Between a ricer's lever and its pressing plate stands this link, which passes 560 N downward. Measured from the plate's flat top, a land 44 mm across, the pivot is 53.1 mm up. There a rivet with a 5 mm shank runs through the lever, a channel 17.6 mm wide inside, whose rounded crown is 13.9 mm above the pivot at its middle. The link must swing freely under that crown and be kept central by the channel's walls. It is joined to the plate for good and should spread the force over the land. Mashed potato, fruit acid and dishwasher detergent reach all of it. The ricer sells cheaply, and 100,000 links are needed a year.

One bent strap does the whole job: two legs, a bridge over the top and two feet. A progressive die makes it from 1.52 mm 304 stainless strip, ready for spot welding to the plate.

The legs are 17 mm apart over the outside, which leaves 0.3 mm a side in the channel. They are 14 mm wide and end 8 mm above the pivot, so their corners sweep a radius of 10.6 mm and clear the crown. The 5.3 mm holes turn easily on the rivet. The rivet bears on their lower edges with only 560 / (2 x 5 x 1.52) = 37 MPa.

Near the plate each leg widens to 38 mm and turns outward into a foot. Each foot has a flat about 9 mm wide and 38 mm long, which spreads the load and gives the electrodes room. Its outer corners are rounded and overhang the land by only about 1.5 mm. A groove 1.8 mm deep stiffens each leg. It is pressed inward, so nothing stands out toward the lever.

The model, in CadQuery:

```python
"""Stem. A strap with two grooved legs.

Heights count from the lowest point of the cup that the plate presses into. The plate's flat top is at FOOT_Z, 5.37 mm up.
"""

import cadquery as cq

LEVER_T = 1.21
PLAY = 0.3  # a side, between pressings that move on each other
FLANK = 45  # slope of the walls of steps and grooves
PIVOT = (0, 58.5)
RIVET_D = 5
CUP_T = 0.61
CUP_RISE = 4
LEVER_W = 20
PLATE_T = 0.76
STEM_W, STEM_SPAN = 14, LEVER_W - 2 * (LEVER_T + PLAY)
STEM_T, STEM_BEND, STEM_TOP, STEM_HOLE = 1.52, 1.6, PIVOT[1] + 8, RIVET_D + PLAY
FOOT_W, FOOT_R, FEET_SPAN, STEM_TAPER = 38, 8, 38, (10, 20)  # the legs widen into the feet
FOOT_Z = CUP_T + CUP_RISE + PLATE_T
GROOVE_W, GROOVE_L, GROOVE_DEPTH, GROOVE_Z = 3, 35, 1.8, 33.5


def both_sides(half):
    return [*half, *[(-u, v) for u, v in reversed(half)]]


def groove(face):
    """The tapered slots of both legs, from a distance off the middle inward."""
    slot = (
        cq.Workplane("ZX", origin=(0, -face, GROOVE_Z))
        .slot2D(GROOVE_L + 2 * GROOVE_DEPTH, GROOVE_W + 2 * GROOVE_DEPTH)
        .extrude(GROOVE_DEPTH, taper=FLANK)
    )
    return slot.union(slot.mirror("XZ"))


inside = STEM_SPAN / 2 - STEM_T
strap = both_sides([(-FEET_SPAN / 2, FOOT_Z), (-inside, FOOT_Z), (-inside, STEM_TOP - STEM_T)])
outer = both_sides(
    [(-FEET_SPAN / 2, FOOT_Z + STEM_T), (-STEM_SPAN / 2, FOOT_Z + STEM_T), (-STEM_SPAN / 2, STEM_TOP)]
)
stem = cq.Workplane("YZ").polyline(strap + outer[::-1]).close().extrude(FOOT_W / 2, both=True)

# the bends, inner radii first
stem = (
    stem.edges("|X")
    .edges(cq.selectors.BoxSelector((-1, -STEM_SPAN / 2 - 1, FOOT_Z + 1), (1, STEM_SPAN / 2 + 1, STEM_TOP - 1)))
    .fillet(STEM_BEND)
)
stem = (
    stem.edges("|X")
    .edges(cq.selectors.BoxSelector((-1, -STEM_SPAN / 2 - 1, FOOT_Z - 1), (1, STEM_SPAN / 2 + 1, STEM_TOP + 1)))
    .edges("<Z or >Z")
    .fillet(STEM_BEND + STEM_T)
)
stem = stem.edges("|Z").edges("<Y or >Y").fillet(FOOT_R)

outline = (
    cq.Workplane("XZ")
    .polyline(
        both_sides(
            [(FOOT_W / 2, 0), (FOOT_W / 2, STEM_TAPER[0]), (STEM_W / 2, STEM_TAPER[1]), (STEM_W / 2, STEM_TOP)]
        )
    )
    .close()
    .extrude(FEET_SPAN, both=True)
)
stem = stem.intersect(outline)

stem = stem.union(groove(inside)).cut(groove(inside + STEM_T))

pivot_hole = cq.Workplane("XZ").center(*PIVOT).circle(STEM_HOLE / 2).extrude(STEM_SPAN, both=True)
result = stem.cut(pivot_hole)
```
